Two of these reduce the speed in a toy's gear train, 3:1 each, and 400,000 are needed a year. Each turns loose on a fixed 2 mm steel shaft, between two posts that leave 5.1 mm along it. A 10-tooth pinion of module 0.5 drives it from a shaft 10.04 mm away, and it drives a 30-tooth wheel on another shaft, also 10.04 mm away. Both mates have 20 degree involute teeth, the pinion's profile shifted out by 0.3 module and the wheel's in by 0.3. The driven wheel begins 2.4 mm further along than the one on this part. It is 2 mm wide for the faster of the two and 2.6 mm for the slower. The faster one turns at about 860 rpm, in grease. If a child holds legs and arms together, the slower one passes up to 45 N mm.

Wheel and pinion have to turn together, so they are one acetal moulding: 30 teeth, 2 mm wide, and 10 teeth that run on 2.7 mm past them. That covers a 2 mm wheel with 0.3 mm to spare, and 2.3 mm of the wider one. The total of 4.7 mm leaves 0.4 mm of end play between the posts.

Ten teeth of standard form would be undercut at the root. I shift the pinion's profile out by 0.3 module and the wheel's in by as much. That thickens the small teeth and keeps the nominal centre distance at 10 mm, so the given 10.04 mm is running room. Between the pinion's root and the bore there is nearly 1 mm of wall.

The bore is 2.1 mm, and acetal runs on the steel shaft without a bush. At 45 N mm a pinion tooth takes 45/2.5 = 18 N. That is a rare load, but a high one for teeth of this size, and their life under it has to be tested.

The part in CadQuery (millimetres):

```python
"""Cluster gear."""

import math
import cadquery as cq

MODULE = 0.5
BACKLASH = 0.03
SHIFT = 0.3
PINION_TEETH = 10
WHEEL_TEETH = 30
GEAR_STEP = 2.4
GEAR_FACE = 2
GEAR_SHAFT_D = 2


def polar(length, angle):
    return length * math.cos(math.radians(angle)), length * math.sin(math.radians(angle))


def slope(angle):
    return math.tan(math.radians(angle))


def gear(teeth, shift=0, module=MODULE):
    """An involute wheel's outline, with a tooth on +x and its root inside the base circle."""
    pitch = module * teeth / 2
    base, root, tip = pitch * math.cos(math.radians(20)), pitch - module * (1.25 - shift), pitch + module * (1 + shift)

    def unrolled(r):
        a = math.acos(min(base / r, 1))
        return math.degrees(math.tan(a) - a)

    def half(r):
        return math.degrees(math.pi / 2 + 2 * shift * slope(20) - BACKLASH / module) / teeth + unrolled(pitch) - unrolled(r)

    radii = [root, base, (base + tip) / 2, tip]
    outline = cq.Workplane("XY")
    for k in range(teeth):
        at = 360 * k / teeth
        up, down = ([polar(r, at + side * half(r)) for r in radii] for side in (-1, 1))
        outline = outline.lineTo(*up[0]) if k else outline.moveTo(*up[0])
        outline = (
            outline.lineTo(*up[1])
            .threePointArc(up[2], up[3])
            .lineTo(*down[3])
            .threePointArc(down[2], down[1])
            .lineTo(*down[0])
        )
    return outline.close()


wheel = (
    gear(WHEEL_TEETH, -SHIFT)
    .extrude(GEAR_FACE)
    .union(gear(PINION_TEETH, SHIFT).extrude(GEAR_STEP + GEAR_FACE + 0.3))
    .faces(">Z")
    .workplane(origin=(0, 0, 0))
    .hole(GEAR_SHAFT_D + 0.1)
)

result = wheel
```
